- Upper half of a prosthetic knee: joins socket adapter, knee shaft and damper. All places are from the knee axis.
- Shaft: 12 mm, with a flat to the front; it turns in a fork 38 wide, with a washer 22 × 1.5 each side.
- Damper: 8 mm pin, 18 behind and 14 above, with a groove 4 wide 14.3 right of the middle. Its eye is 18.8 wide and 15 across, widens to a round housing of 17 from 13.6 below the pin, and swings about 130°.
- Adapter: seat 34 across, 21.5 above; shank 12.97 × 5, M12 × 1 stud to 14.5 deep, nut 17.5 × 9, two 3 mm pins 11.5 to each side.
- Straight stop: pad 18 × 9, centred 33.5 ahead, top 9 above.
- Stop at 125°: upright pad 35 wide, face 12 ahead, 23 to 27 below.
- Hood: two 4.8 bosses, 35 ahead, 12 to each side, ending 12.5 above; a 2.2 screw with a head 4.2 × 1.8 enters each from below.
- Load: 10.4 kN from the damper, 1,335 N from the wearer. Wet use; 600 a year.

Two pin bores must be parallel under 10.4 kN, and the piece must be light. I mill it from 7075-T6 plate, ream both bores in line in one set-up, and anodise it.

The body is 36 mm wide. A 19 mm slot takes the damper's eye and leaves two lugs of 8.5. Each bears 5.2 kN; where the pin's groove leaves 3.9 mm of contact, that is 167 MPa.

The adapter's shank passes a 6 mm web, and its nut pulls from below. The nut ends 6.5 mm above the knee axis, just 0.5 clear of the shaft, so the web can't be thicker.

A nose lands on the straight stop; the flat for the bent one runs out into a toe behind the pin. Set screws hold shaft and pin: an M5 from the front on the flat, an M4 from behind in the groove.

The washers sit 0.6 deep, which leaves 0.1 of play a side. A kidney-shaped pocket in each flank saves weight.

CAD program (CadQuery, mm):

```python
"""Thigh link."""

import math
import cadquery as cq

FLEXION = 125
CRANK_Y, CRANK_Z = 18, 14  # the damper's upper pivot, from the knee axis; dead centre lies just past full flexion
LEAD_IN = 0.4
ACCESS_D = 5.5
STOP_OFFSET = 12
HOOD_SCREWS = [(-12, -35), (12, -35)]
HOOD_BOSS_D, HOOD_BOSS_Z, HOOD_SCREW_Z = 4.8, 12.5, 11
LINK_X, LINK_TOP, NOSE_Y, NOSE_Z, NOSE_TOP, DRUM_R, LUG_R, NOSE_R, TOE_R, TOE_REACH, THROAT_R = 18, 21.5, -39.5, 9, 18, 24, 7.5, 4, 3, 35.5, 4.2
RAMP_Y, RUN_OUT_R, RUN_OUT_Y = -24, 5, 3  # the top is cut down round the pyramid's seat, for the hood
SLOT_X, SLOT_Y, SLOT_Y_UP, SLOT_STEP_Z, SLOT_R = 9.5, 7.5, 10, 5.5, 4
STOP_ANGLE = FLEXION - 180  # the way that the flexion stop's face looks
KIDNEY_R, KIDNEY_W, KIDNEY_DEPTH, KIDNEY_FROM, KIDNEY_TO = 17.3, 9, 13, 172, 218
WASHER_D = 22
WASHER_SUNK = 0.6
WEB_T, WEB_BORE, NUT_ROOM_D = 6, 13, 18  # the pyramid's shank passes this web, and a nut draws it down from below
DOWEL_D = 3
DOWEL_L = 10
DOWEL_X = 11.5
DOWEL_PROUD = 2.5
DOME_D = 34
SHAFT_D = 12
PIN_D = 8
SHAFT_SCREW = 5
SHAFT_SCREW_Y = -18
PIN_SCREW = 4
PIN_SCREW_X = 14.3
PIN_SPOT_D, PIN_SPOT_Y = 5, 27  # the spot face from which that screw's hole starts, on the toe's slope
FIT = 0.05
SIDES = (1, -1)


def polar(r, degrees):
    return cq.Vector(r * math.cos(math.radians(degrees)), r * math.sin(math.radians(degrees)))


def block(x0, x1, y0, y1, z0, z1):
    return cq.Workplane("XY", origin=(x0, y0, z0)).box(x1 - x0, y1 - y0, z1 - z0, centered=False)


def reamed(d, depth, through=False):
    """A seat down from z = 0, with its lead-in at each mouth."""
    r = d / 2
    end = [(r, LEAD_IN - depth), (r + LEAD_IN, -depth)] if through else [(r, -depth)]
    points = [(0, 0), (r + LEAD_IN, 0), (r, -LEAD_IN), *end, (0, -depth)]
    return cq.Workplane("XZ").polyline(points).close().revolve(360, (0, 0, 0), (0, 1, 0))


def reamed_across(d, depth, x, y, z):
    """A through seat along x, inward from its right mouth."""
    return reamed(d, depth, through=True).rotate((0, 0, 0), (0, 1, 0), 90).translate((x, y, z))


def link_body():
    """The thigh link from the side: nose, drum, the flat and toe of the flexion stop, the crank, and the pyramid's seat."""
    normal, outward = polar(1, STOP_ANGLE), polar(1, STOP_ANGLE + 90)
    crank = cq.Vector(CRANK_Y, CRANK_Z)
    heel = normal * STOP_OFFSET - outward * math.sqrt(DRUM_R ** 2 - STOP_OFFSET ** 2)
    toe = normal * STOP_OFFSET + outward * TOE_REACH
    reach = toe - crank
    touch_angle = math.degrees(math.atan2(reach.y, reach.x) + math.acos(LUG_R / reach.Length))
    touch = crank + polar(LUG_R, touch_angle)
    lug = crank + polar(LUG_R, (touch_angle + 90) / 2)
    throat = cq.Vector(-math.sqrt(DRUM_R ** 2 - NOSE_Z ** 2), NOSE_Z)
    body = (
        cq.Workplane("YZ", origin=(-LINK_X, 0, 0))
        .moveTo(CRANK_Y, LINK_TOP)
        .lineTo(-DOME_D / 2 - 0.5, LINK_TOP)
        .lineTo(RAMP_Y, NOSE_TOP)
        .lineTo(NOSE_Y, NOSE_TOP)
        .lineTo(NOSE_Y, NOSE_Z)
        .lineTo(throat.x, throat.y)
        .threePointArc((-DRUM_R, 0), (heel.x, heel.y))
        .lineTo(toe.x, toe.y)
        .lineTo(touch.x, touch.y)
        .threePointArc((lug.x, lug.y), (CRANK_Y, LINK_TOP))
        .close()
        .extrude(2 * LINK_X)
    )
    for y, z, radius in (
        (RAMP_Y, NOSE_TOP, 2 * THROAT_R),
        (NOSE_Y, NOSE_TOP, NOSE_R),
        (NOSE_Y, NOSE_Z, 1),
        (throat.x, throat.y, THROAT_R),
        (heel.x, heel.y, NOSE_R),
        (toe.x, toe.y, TOE_R),
    ):
        body = body.edges(cq.selectors.NearestToPointSelector((0, y, z))).fillet(radius)
    return body


def kidney():
    """The right side's pocket."""
    inner, outer = KIDNEY_R - KIDNEY_W / 2, KIDNEY_R + KIDNEY_W / 2
    middle = (KIDNEY_FROM + KIDNEY_TO) / 2
    first = polar(KIDNEY_R, KIDNEY_FROM) + polar(KIDNEY_W / 2, KIDNEY_FROM - 90)
    last = polar(KIDNEY_R, KIDNEY_TO) + polar(KIDNEY_W / 2, KIDNEY_TO + 90)
    a, b, c = (polar(outer, angle) for angle in (KIDNEY_FROM, middle, KIDNEY_TO))
    d, e, f = (polar(inner, angle) for angle in (KIDNEY_TO, middle, KIDNEY_FROM))
    return (
        cq.Workplane("YZ", origin=(LINK_X - KIDNEY_DEPTH, 0, 0))
        .moveTo(a.x, a.y)
        .threePointArc((b.x, b.y), (c.x, c.y))
        .threePointArc((last.x, last.y), (d.x, d.y))
        .threePointArc((e.x, e.y), (f.x, f.y))
        .threePointArc((first.x, first.y), (a.x, a.y))
        .close()
        .extrude(KIDNEY_DEPTH)
    )


hood_room = (
    block(-LINK_X, LINK_X, NOSE_Y, 0, NOSE_TOP, LINK_TOP)
    .union(
        cq.Workplane("XY", origin=(0, 0, NOSE_TOP))
        .pushPoints([(side * (DOME_D / 2 + RUN_OUT_R), RUN_OUT_Y / 2) for side in SIDES])
        .slot2D(RUN_OUT_Y + 2 * RUN_OUT_R, 2 * RUN_OUT_R, 90)
        .extrude(LINK_TOP - NOSE_TOP)
    )
    .cut(cq.Workplane("XY", origin=(0, 0, NOSE_TOP)).circle(DOME_D / 2).extrude(LINK_TOP - NOSE_TOP))
)
link = link_body().cut(hood_room)

link = link.cut(block(-SLOT_X, SLOT_X, SLOT_Y_UP, 2 * DRUM_R, -DRUM_R, LINK_TOP))
# below the pyramid's nut the slot goes deeper
link = link.cut(
    block(-SLOT_X, SLOT_X, SLOT_Y, SLOT_Y_UP, SLOT_STEP_Z - 2 * DRUM_R, SLOT_STEP_Z).edges("|Y").fillet(SLOT_R)
)

washer_seat = cq.Workplane("YZ", origin=(LINK_X - WASHER_SUNK, 0, 0)).circle(WASHER_D / 2 + FIT).extrude(WASHER_SUNK)
for pocket in (kidney(), washer_seat):
    link = link.cut(pocket).cut(pocket.mirror("YZ"))

link = link.cut(reamed_across(SHAFT_D, 2 * (LINK_X - WASHER_SUNK), LINK_X - WASHER_SUNK, 0, 0))
link = link.cut(reamed_across(PIN_D, 2 * LINK_X, LINK_X, CRANK_Y, CRANK_Z))

link = link.cut(reamed(WEB_BORE, WEB_T).translate((0, 0, LINK_TOP)))
link = link.cut(cq.Workplane("XY", origin=(0, 0, LINK_TOP - WEB_T)).circle(NUT_ROOM_D / 2).extrude(-2 * DRUM_R))

top = cq.Workplane("XY", origin=(0, 0, LINK_TOP))
link = link.cut(
    top.pushPoints([(side * DOWEL_X, 0) for side in SIDES]).circle(DOWEL_D / 2).extrude(-(DOWEL_L - DOWEL_PROUD))
)
link = link.cut(top.pushPoints(HOOD_SCREWS).circle(HOOD_BOSS_D / 2 + 0.2).extrude(-(LINK_TOP - HOOD_BOSS_Z)))
link = link.cut(top.pushPoints(HOOD_SCREWS).circle(2.4 / 2).extrude(-2 * DRUM_R))
link = link.cut(
    cq.Workplane("XY", origin=(0, 0, HOOD_SCREW_Z))
    .pushPoints(HOOD_SCREWS)
    .circle(5 / 2)
    .extrude(-(HOOD_SCREW_Z - NOSE_Z))
)

link = link.cut(cq.Workplane("XZ").circle(SHAFT_SCREW / 2).extrude(DRUM_R))
link = link.cut(cq.Workplane("XZ", origin=(0, SHAFT_SCREW_Y, 0)).circle(ACCESS_D / 2).extrude(DRUM_R))
link = link.cut(
    cq.Workplane("XZ", origin=(PIN_SCREW_X, CRANK_Y + PIN_D / 4, CRANK_Z)).circle(PIN_SCREW / 2).extrude(-DRUM_R)
)
link = link.cut(
    cq.Workplane("XZ", origin=(PIN_SCREW_X, PIN_SPOT_Y, CRANK_Z)).circle(PIN_SPOT_D / 2).extrude(-DRUM_R)
)

result = link
```
